- Cushions the left upper arm of a soccer robot when it falls on its side, and pads the shoulder above the hard arm guard.
- Heights count along the guard from the shoulder's roll axis.
- Guard, outside the liner: a thin shell with a 29 mm flat. On each side it bends 68 degrees at 12.5 inside radius, runs 3.5 straight, bends 42 degrees at 35, and runs 3.5 straight. Across the flat its top edge slopes from 6 above the axis in front to 14 below at the back. On the front side it falls from 6 above to 18 below at the sheet's end.
- Arm, inside: a square metal tube, 35 wide, that starts 8 below the axis, 3.5 from the guard's flat. The gap widens downward at 5.5 degrees. Seen from the side, the guard leans 3 degrees forward about the tube's top end, so its lower end lies further back. Down to 36 below, a slot 31 wide leaves only the tube's two edges on this side.
- Shoulder fork, from which the arm lifts sideways by up to 120 degrees: its front cheek is 22 wide, rounded about the roll axis, and lies 20.5 to 22.5 in front of the arm's middle. It points to the body when the arm hangs.
- A support wedge fills the gap from 50 to 80 below.
- Five a year. It must not scratch or rattle.

Over the guard's flat the narrowest gap is 3.5 mm, so 3 mm foam has 0.5 mm to spare. The arm's edges lie 3 mm beyond the flat on each side, in the bends, where the gap is only 12.5 - √(3² + 9²) = 3.0 mm. There the foam just touches the arm's top corners. That does no harm, as guard and arm move together, and foam on metal neither scratches nor rattles. In a fall the arm meets foam first.

I cut the piece flat and bend it into the guard, where it is glued. Its bends follow the shell: inside radii of 9.5 and 32 mm, each 3 mm less than the guard's, with the same angles and straights. Foam this thin takes those curves without a mould.

Over the guard's flat the top edge slopes from 11 mm above the axis in front to 6 mm below it at the back. That leaves 5 to 8 mm of foam standing out of the guard's flat, so the shoulder lands on a soft rim and not on the shell's edge. At the end of the front side, where the shell falls away, 20 mm stands free. The lower edge is straight at 45 mm, 5 mm clear of the wedge, which holds the guard from there on.

In the front bend the shoulder fork sets the height of the foam. If the top edge stayed at 11 mm there, the fork's cheek would meet it when the arm lifts past about 100 degrees, and run 4 mm into it at 120. So I cut the edge down to 2 mm above the axis wherever it lies more than 18 mm in front of the guard's middle. The foam then clears the cheek by 0.3 mm at 120 degrees. That bares up to 4 mm of the shell's edge there; the shell itself stays more than 1 mm clear of the cheek.

The model, in CadQuery:

```python
"""Left arm liner. Its top stands out of the guard as the shoulder pad. x runs to the front, y up from the height of the roll axis, z toward the arm."""

import math
import cadquery as cq


def polar(r, angle, centre=(0, 0)):
    return (centre[0] + r * math.cos(math.radians(angle)), centre[1] + r * math.sin(math.radians(angle)))


GUARD_FLAT = 29
LINER, LINER_TOP, LINER_END = 3, (11, -6), -45
LINER_BENDS = [(9.5, 68, 3.5), (32, 42, 3.5)]                     # inside radius, angle, flat after it
FORK_CUT = (18, 2)                      # in front of the first, the top edge lies at the second, clear of the shoulder fork's cheek


def bent(base, bends, thickness):
    """Half the section, from x = 0, of a sheet that lies on z = 0 and folds up at its end: (inside radius, angle, flat) for each bend."""
    section = cq.Workplane("XZ", origin=(0, 50, 0)).lineTo(base / 2, 0)
    inside, heading = (base / 2, thickness), 0
    inner_arcs = []
    for r, angle, flat in bends:
        centre = polar(r, heading + 90, inside)
        inner, outer = [[polar(q, heading - 90 + f * angle, centre) for f in (0, 0.5, 1)] for q in (r, r + thickness)]
        heading += angle
        inside = polar(flat, heading, inner[2])
        section = section.threePointArc(outer[1], outer[2]).lineTo(*polar(flat, heading, outer[2]))
        inner_arcs.append(inner)
    section = section.lineTo(*inside)
    for start, middle, end in reversed(inner_arcs):
        section = section.lineTo(*end).threePointArc(middle, start)
    return section.lineTo(0, thickness).close()


top = LINER_TOP
half = GUARD_FLAT / 2

sheet = bent(GUARD_FLAT, LINER_BENDS, LINER).extrude(200).mirror("YZ", union=True)
outline = (
    cq.Workplane("XY")
    .polyline([(50, FORK_CUT[1]), FORK_CUT, (FORK_CUT[0], top[0]), (half, top[0]), (-half, top[1]), (-50, top[1]), (-50, LINER_END), (50, LINER_END)])
    .close()
    .extrude(60)
)

result = sheet.intersect(outline, clean=True)
```
